A lathe's sliding door has a hood through which finished parts leave. The front of the hood is a flap that swings up. This part is the fixed roof behind the flap, and carries its hinge.

- Datum: the axis of the hinge pin, which lies level and across the door.
- The hinge is 190 mm long. Its fixed leaf lies flat, with its underside 5 below the axis, from 5 to 31 behind it.
- Two upright steel cheeks, 211 apart inside, carry the roof at its sides. Their top edges lie 5 below the axis.
- At the rear, 284 behind the axis, the roof meets the door's steel skin.
- The shut flap's edge ends 1 in front of the axis and must swing freely.
- The flap weighs about 7 kg and opens by 180 degrees, onto a stop on the fixed leaf.
- Coolant splashes from below and must not get out.
- 60 a year.

What is asked is a tight roof that also holds a hinge. A flat rectangle of DC01 sheet, 211 x 283 x 2, does both, with a lip welded under its front edge. It is laser-cut and needs no bend, since the cheeks and the door already hold three of its edges.

It fits between the cheeks, with its top level with their edges, so the joint can be welded shut along its whole length against coolant. The hinge leaf then lies flat on the sheet and is welded there. The flap's 7 kg goes through the leaf into the sheet and on into the cheeks, which begin about 10 beyond each end of the hinge.

The front edge stops 1 behind the pin's axis. With the flap's own edge 1 in front of it, a gap of 2 stays open for the swing. The hinge lies over 190 of the gap's 211, but about 10 at each end is open above, and without a lip coolant would splash out there. The lip is a strip of the same sheet, 209 x 24 x 2. It reaches 12 forward, and so 10 under the flap's edge, which lifts away from it as the flap opens. So near the pin the least touch would keep the flap from shutting, so a second strip, 211 x 13 x 2, lies between lip and roof and holds the lip 2 below the flap. Both are welded along their rear edges.

A drop that flies in over the lip can rise by only 2 in the 10 to the flap's edge. That is 0.4 more across the gap, so it strikes the roof's front edge, which is 2 high, and falls back. The lip ends 1 short of the flap's sides, which leaves a pinhole of 1 x 1 in each corner, where 10 x 2 would be open.

CAD program (build123d, mm):

```python
"""Hood base, drawn where it stands in the lathe: x across the door, y to the rear, z up. The hinge pin's axis lies at y 59, z 1410."""

from build123d import *

T = 2
DOOR_TOP = 1405
HEADER_Y = (520, 560)
DOOR = [(35, 755), (35, 942), (-31, 1008, 30), (345, DOOR_TOP), (HEADER_Y[1] + 3, DOOR_TOP), (HEADER_Y[1] + 3, 1428)]
HOOD_X, HOOD_HINGE = (30, 245), (59, 1410)
LIP_Y, LIP_PLAY = (48, 72), 1  # the lip reaches 10 under the shut flap's edge, and clears the flap's sides


def grown(span, by):
    return span[0] - by, span[1] + by


def block(x, y, z, mode=Mode.ADD):
    with Locations((sum(x) / 2, sum(y) / 2, sum(z) / 2)):
        Box(abs(x[1] - x[0]), abs(y[1] - y[0]), abs(z[1] - z[0]), mode=mode)


with BuildPart() as base:
    block(grown(HOOD_X, -T), (HOOD_HINGE[0] + 1, DOOR[3][0] - T), (DOOR_TOP - T, DOOR_TOP))
    block(grown(HOOD_X, -T), (HOOD_HINGE[0], LIP_Y[1]), (DOOR_TOP - 2 * T, DOOR_TOP - T))  # holds the lip clear of the flap
    block(grown(HOOD_X, -T - LIP_PLAY), LIP_Y, (DOOR_TOP - 3 * T, DOOR_TOP - 2 * T))

result = base.part
```
